This plate is the backbone of a small quadcopter. From its centre, with y toward the nose, motors sit at (±41, ±41) mm. Each has a 16 mm foot, four M2 screws on a 9 mm circle and a 4 mm shaft clip turning behind the foot, and pushes with 2.2 N square to the plate. M2 screws also hold standoffs at (±15.7, 63), (±15.7, 31.4), (±17.3, -30.5) and (0, -60.4), skid posts 6.8 mm across at (±34.5, 0) and (0, ±31.3), and a 34 mm control board on a 25.5 mm square. A camera 20 mm wide stands through the plate's level from y = 39 forward. Insulated motor leads lie on the plate under four clips, whose 2.2 mm pegs reach 2.4 mm into it at (±23, 18.2) and (±24.6, -17.3); others pass through beside the board, and two battery leads in 3.1 mm sleeves pass 5 mm apart at (0, -51.8). Antennas work close by; 500 are needed a year.

Leads rest on the plate and antennas sit beside it, so it should neither conduct nor screen. I choose phenolic laminate, 2.5 mm thick, drilled and routed in one set-up.

The body is a diamond with four arms in one piece. Each arm is 8.6 mm wide, with 22 mm from the body to the motor's axis: 2.2 N x 22 mm / 9 mm³ = 5.4 MPa at its root. The strips round the lead windows behind the arms need a load test. Round pads of 16.4 mm carry the motor feet, and a 5 mm hole leaves 0.5 mm round each turning clip.

The nose forks to 21.4 mm, which gives the camera 0.7 mm a side, and a short tongue between the prongs supports the front edge of the front skid post. Slots beside the board's four edges and windows at the arm roots let leads through. The windows also take the clips' pegs. A 10 x 4.8 mm slot takes the battery leads. Screw holes are 2.2 mm.

CAD program (CadQuery, mm):

```python
"""Main plate."""

import math
import cadquery as cq

CLEAR = 2.2
MAIN_T = 2.5
ROTOR_XY, ARM_W, ARM_PAD_R, ARM_BLEND, SHAFT_HOLE = 41, 8.6, 8.2, 3, 5
DIAMOND_X, DIAMOND_ANGLE, SIDE_R, TAIL_R = 40, 30, 10, 4.5
DIAMOND_Y = DIAMOND_X / math.tan(math.radians(DIAMOND_ANGLE))
FORK_X, PRONG_X, PRONG_Y, PRONG_R = 10.7, 20.5, 67.6, 4.8
PRONG = [(FORK_X, PRONG_Y, PRONG_R), (PRONG_X, PRONG_Y, PRONG_R), (PRONG_X, 56.5, 3), (16.3, 48.8, 3), (16.3, 44.8, 3), (PRONG_X, 38.5, 5)]
FORK = [(4.6, 34.8, 1.2), (6, 32.5, 1.2), (FORK_X, 32.5, 2.5)]
SHOULDER_Y = DIAMOND_Y * (1 - PRONG_X / DIAMOND_X)
PLUG_SLOT_AT, PLUG_SLOT_W, PLUG_SLOT_L, DOGBONE_D, DOGBONE_IN = 23.4, 8.4, 18.6, 2.6, 0.4
LEAD_SLOT_W, LEAD_SLOT_T = 10, 4.8
VENT = 20  # under the control board
LEAD_WINDOW = [(27.4, 14.4, 1.8), (24.6, 12.2, 2), (19.8, 13.6, 3), (17.6, 17.6, 5), (13.2, 20.2, 3), (11.6, 24.6, 1.8), (14.6, 26.2, 2), (19.6, 23.4, 5), (25.6, 18, 3)]
TAIL_OUTER = [(8.3, -30.5, 1), (11.4, -30.5, 1), (12.4, -34, 3), (15.6, -36.4, 1.2), (10.3, -46.3, 0.9), (8.3, -46.3, 0.9)]
TAIL_INNER = [(2, -36.4, 1), (5, -33.8, 0.9), (5, -46.2, 1), (2, -46.2, 1)]
STACK = 25.5  # standard square of whoop-size control boards
NOSE_AT, FRONT_AT, REAR_AT, TAIL_AT = (15.7, 63), (15.7, 31.4), (17.3, -30.5), (0, -60.4)
POST_X, POST_Y = 34.5, 31.3
CUTTER_R = 0.8
MOTOR_PCD = 9
ROTORS = {"front right": (1, 1, 38, 1), "front left": (-1, 1, 156, -1), "rear left": (-1, -1, 16, 1), "rear right": (1, -1, 174, -1)}
PLUG_Y = -51.8


def polar(radius, angle):
    return radius * math.cos(math.radians(angle)), radius * math.sin(math.radians(angle))


def pair(x, y):
    return [(x, y), (-x, y)]


def square(side):
    return [(side / 2 * x, side / 2 * y) for x, y, *_ in ROTORS.values()]


MOTORS = square(2 * ROTOR_XY)
FOOT_HOLES = [polar(MOTOR_PCD / 2, 90 * k) for k in range(4)]
MOTOR_SCREWS = [(x + u, y + v) for x, y in MOTORS for u, v in FOOT_HOLES]
POSTS = [*pair(POST_X, 0), (0, POST_Y), (0, -POST_Y)]
CLIP_EYES = [*pair(*FRONT_AT), *pair(*REAR_AT)]
STANDOFFS = [*pair(*NOSE_AT), TAIL_AT, *CLIP_EYES]


def flipped(corners, x=-1, y=1):
    return [(u * x, v * y, r) for u, v, r in corners]


def both_sides(corners):
    """A right half, from nose to tail, and its mirror image."""
    return corners + flipped([c for c in corners if c[0]])[::-1]


def rounded(corners):
    """A polygon of corners (x, y, radius), as thick as the plate."""
    prism = cq.Workplane("XY").polyline([c[:2] for c in corners]).close().extrude(MAIN_T)
    for x, y, radius in corners:
        prism = prism.edges(cq.selectors.NearestToPointSelector((x, y, MAIN_T / 2))).fillet(radius)
    return prism


def on_arm_side(edge):
    c = edge.Center()
    return abs(abs(abs(c.x) - abs(c.y)) - ARM_W / math.sqrt(2)) < 0.01


body = rounded(both_sides([*FORK, *PRONG, (PRONG_X, SHOULDER_Y, 5), (DIAMOND_X, 0, SIDE_R), (0, -DIAMOND_Y, TAIL_R)]))
openings = [rounded(flipped(LEAD_WINDOW, x, y)) for x, y in square(2)] + [rounded(flipped(slot, x)) for slot in (TAIL_OUTER, TAIL_INNER) for x in (1, -1)]
lead_slot = rounded([(x * LEAD_SLOT_W, y * LEAD_SLOT_T, LEAD_SLOT_T / 2 - 0.4 if x > 0 else CUTTER_R) for x, y in square(1)])
vent = rounded([(x * VENT, y * VENT, 5) for x, y in square(1)])
reach = math.hypot(ROTOR_XY, ROTOR_XY)

arms = cq.Workplane("XY").rect(2 * reach, ARM_W).extrude(MAIN_T)
pads = cq.Workplane("XY").pushPoints(MOTORS).circle(ARM_PAD_R).extrude(MAIN_T)
plate = (
    body
    .union(arms.rotate((0, 0, 0), (0, 0, 1), 45))
    .union(arms.rotate((0, 0, 0), (0, 0, 1), -45))
    .union(pads)
)
plate = plate.edges("|Z").filter(lambda e: on_arm_side(e) and abs(e.Center().x) > 30).fillet(ARM_BLEND)
plate = plate.edges("|Z").filter(lambda e: on_arm_side(e) and abs(e.Center().x) < 30).fillet(1.2)

for opening in [*openings, vent, lead_slot.translate((0, PLUG_Y, 0))]:
    plate = plate.cut(opening)

# a way for leads beside each edge of the board
dogbones = (
    cq.Workplane("XY")
    .rarray(PLUG_SLOT_W - 2 * DOGBONE_IN, PLUG_SLOT_L - 2 * DOGBONE_IN, 2, 2)
    .circle(DOGBONE_D / 2)
    .extrude(MAIN_T)
)
plug_slot = (
    cq.Workplane("XY")
    .rect(PLUG_SLOT_W, PLUG_SLOT_L)
    .extrude(MAIN_T)
    .union(dogbones)
    .translate((PLUG_SLOT_AT, 0, 0))
)
for k in range(4):
    plate = plate.cut(plug_slot.rotate((0, 0, 0), (0, 0, 1), 90 * k))

result = (
    plate
    .faces(">Z")
    .workplane(origin=(0, 0, 0))
    .pushPoints(MOTORS)
    .hole(SHAFT_HOLE)
    .pushPoints([*MOTOR_SCREWS, *square(STACK), *POSTS, *STANDOFFS])
    .hole(CLEAR)
)
```
